This arm carries a small camera above a robot's head and flips it to look behind. Origin: middle of the hinge axis; x along it, y up the arm, z where the lens looks.

- Hinge: supports 5.4 mm across, inner faces at x ±5.95. A fixed 3 mm bush enters from the left to x −4.3. Between it and the arm acts a coil spring, 2.6 mm across and 8 mm long, with 7 N toward the right. An M1.6 screw runs through both.
- Turned 180°, the arm must lie parallel to the head's rear face, which is 1.6 mm from the axis.
- Camera: 8 × 8 mm base, 4.8 mm high overall, with a 6.2 mm lens barrel; centred at y 13.8 and fitted from behind.
- Its flex, 7.2 × 0.1 mm, runs down the arm and winds round the rear of the hinge. When the head lies right back, the supports rest on the base's lid, which must not crush the flex.
- Moved by hand, indoors; 3,000 a year.

The rear face sets the stem's thickness: at 3 mm, its back lies 1.5 mm from the axis and clears the head by 0.1 mm when parallel. The arm is moulded in PC-ABS, parted through the hinge axis, with two pins meeting in the bore.

The bore is stepped. Its left end clears the bush, the middle holds the spring against a floor, and the right end passes only the screw. The spring therefore needs no room outside the 5.4 mm barrel. The barrel's right end stands out to x 5.95 and rubs on the support, while the left keeps 0.2 mm free.

A pod 14.8 mm across holds the camera between three ribs, with a 6.7 mm hole for the lens barrel. A rebate behind takes a 1 mm cover. The flex winds in a groove 8 mm wide and 0.35 mm deep, below the barrel's surface.

The part in CadQuery (millimetres):

```python
"""Camera arm."""

import math
import cadquery as cq

DRAFT = 0.7
PLAY = 0.1
LEAD_IN = 0.3
TILT_SCREW = 2
BARREL_R, FLIP_SCREW = 2.7, 1.6  # the head's supports (the lugs) and the arm's knuckle form one barrel
KNUCKLE_W = 11.5
LUG_W = 3.1
FORK_PLAY = 0.2
LUG_IN = KNUCKLE_W / 2 + FORK_PLAY
LUG_OUT = LUG_IN + LUG_W
PIVOT_PLAY = 0.2
HEAD_X = {screw: 0.8 * screw - LUG_OUT for screw in (TILT_SCREW, FLIP_SCREW)}  # where the screw's head bears, sunk in the left lug; the arm uses only the M1.6 entry
BUSH_D = 3
BUSH_L = 3.5
SPRING_D = 2.6
SPRING_L = 8
SPRING_X = HEAD_X[FLIP_SCREW] + BUSH_L
LENS_UP, POD_R, POD_FRONT, STEM_T, LENS_HOLE = 13.8, 7.4, 4.7, 3, 7
POD_WALL, COVER_T, COVER_INSET, COVER_FOOT = 1.1, 1, 1, 3.1
STEM_RIB, STEM_PANEL, NECK_BLEND = 1.1, 0.4, 2
COVER_TOP = COVER_T - STEM_T / 2
CAMERA_FLEX_W = 7.2
GROOVE_R = 2.35
FLEX_WAY_W = CAMERA_FLEX_W + 0.8
SLOPE = math.tan(math.radians(DRAFT))


def block(x0, x1, y0, y1, z0, z1):
    return cq.Workplane("XY").box(x1 - x0, y1 - y0, z1 - z0, centered=False).translate((x0, y0, z0))


def cone(r0, r1, start, way, length):
    return cq.Workplane(obj=cq.Solid.makeCone(r0, r1, length, cq.Vector(*start), cq.Vector(*way)))


def post(d, z0, z1, at):
    """A round boss or cored hole that has its diameter at z1 and grows by the draft toward z0."""
    return cone(d / 2 + abs(z1 - z0) * SLOPE, d / 2, (*at, z0), (0, 0, math.copysign(1, z1 - z0)), abs(z1 - z0))


def bore(d, start, way, depth):
    """A hole with a lead-in at its mouth."""
    hole = cq.Workplane(cq.Plane(origin=start, normal=way)).circle(d / 2).extrude(depth)
    return hole.union(cone(d / 2 + LEAD_IN, d / 2, start, way, LEAD_IN))


def knuckle(left, edge):
    """A barrel along x, with chamfered ends. Its right end stands out to rub on the lug."""
    return (
        cq.Workplane("YZ", origin=(left, 0, 0))
        .circle(BARREL_R)
        .extrude(LUG_IN - left)
        .edges("%CIRCLE")
        .chamfer(edge)
    )


def keyhole(inset, foot, z0, z1):
    r, w, blend = POD_R - inset, KNUCKLE_W / 2 - inset, NECK_BLEND + inset
    # centre of the neck's blend, seen from the lens, and where the blend meets the round
    x = w + blend
    y = -math.sqrt((r + blend) ** 2 - x**2)
    neck_x, neck_y = x * r / (r + blend), LENS_UP + y * r / (r + blend)
    return (
        cq.Workplane("XY", origin=(0, 0, z0))
        .moveTo(-w, foot)
        .lineTo(w, foot)
        .lineTo(w, LENS_UP + y)
        .tangentArcPoint((neck_x, neck_y), relative=False)
        .threePointArc((0, LENS_UP + r), (-neck_x, neck_y))
        .tangentArcPoint((-w, LENS_UP + y), relative=False)
        .close()
        .extrude(z1 - z0)
    )


def flip_bores():
    """From the left for bush and spring, from the right for the screw"""
    mouth, floor, r = (-KNUCKLE_W / 2, 0, 0), SPRING_X + SPRING_L, (SPRING_D + PLAY / 2) / 2
    depth = floor + KNUCKLE_W / 2
    bush = bore(BUSH_D + PIVOT_PLAY, mouth, (1, 0, 0), SPRING_X + KNUCKLE_W / 2 + FORK_PLAY)
    spring = cone(r + depth * math.tan(math.radians(0.55)), r, mouth, (1, 0, 0), depth)
    return [bush.union(spring), bore(FLIP_SCREW + PIVOT_PLAY, (LUG_IN, 0, 0), (-1, 0, 0), LUG_IN - floor)]


rear, ceiling, panel_x = -STEM_T / 2, POD_FRONT - POD_WALL, KNUCKLE_W / 2 - STEM_RIB
pod = (
    cone(POD_R, POD_R - 0.1, (0, LENS_UP, STEM_T / 2), (0, 0, 1), POD_FRONT - STEM_T / 2)
    .faces(">Z")
    .edges()
    .fillet(0.6)
)

# sunk between the ribs of the stem's front
panel = block(-panel_x, panel_x, 0, LENS_UP, STEM_T / 2 - STEM_PANEL, STEM_T / 2).cut(
    cq.Workplane("XY").center(0, LENS_UP).circle(POD_R).extrude(STEM_T)
)

room = post(2 * (POD_R - POD_WALL - 0.3), COVER_TOP, ceiling, (0, LENS_UP))
for x, y, w, h in ((-5.7, 0, 3, 1), (5.7, 0, 3, 1), (0, 5.7, 1, 3)):
    room = room.cut(block(x - w / 2, x + w / 2, LENS_UP + y - h / 2, LENS_UP + y + h / 2, COVER_TOP + 1.3, ceiling))
room = room.union(block(-FLEX_WAY_W / 2, FLEX_WAY_W / 2, 0, LENS_UP, rear, 0)).union(
    keyhole(COVER_INSET - PLAY, COVER_FOOT - PLAY, rear, COVER_TOP)
)

# as far round the barrel as the flex ever winds
groove = (
    cq.Workplane("YZ")
    .circle(BARREL_R + PLAY)
    .circle(GROOVE_R)
    .extrude(FLEX_WAY_W / 2, both=True)
    .cut(block(-FLEX_WAY_W, FLEX_WAY_W, -1.3, 2 * BARREL_R - 1.3, 0, 2 * BARREL_R))
)

part = (
    keyhole(0, 0, rear, STEM_T / 2)
    .union(pod)
    .cut(panel)
    .cut(room)
    .union(knuckle(-KNUCKLE_W / 2, LEAD_IN))
)
for tool in (groove, *flip_bores(), bore(LENS_HOLE - 0.3, (0, LENS_UP, POD_FRONT), (0, 0, -1), POD_WALL)):
    part = part.cut(tool)

result = part
```
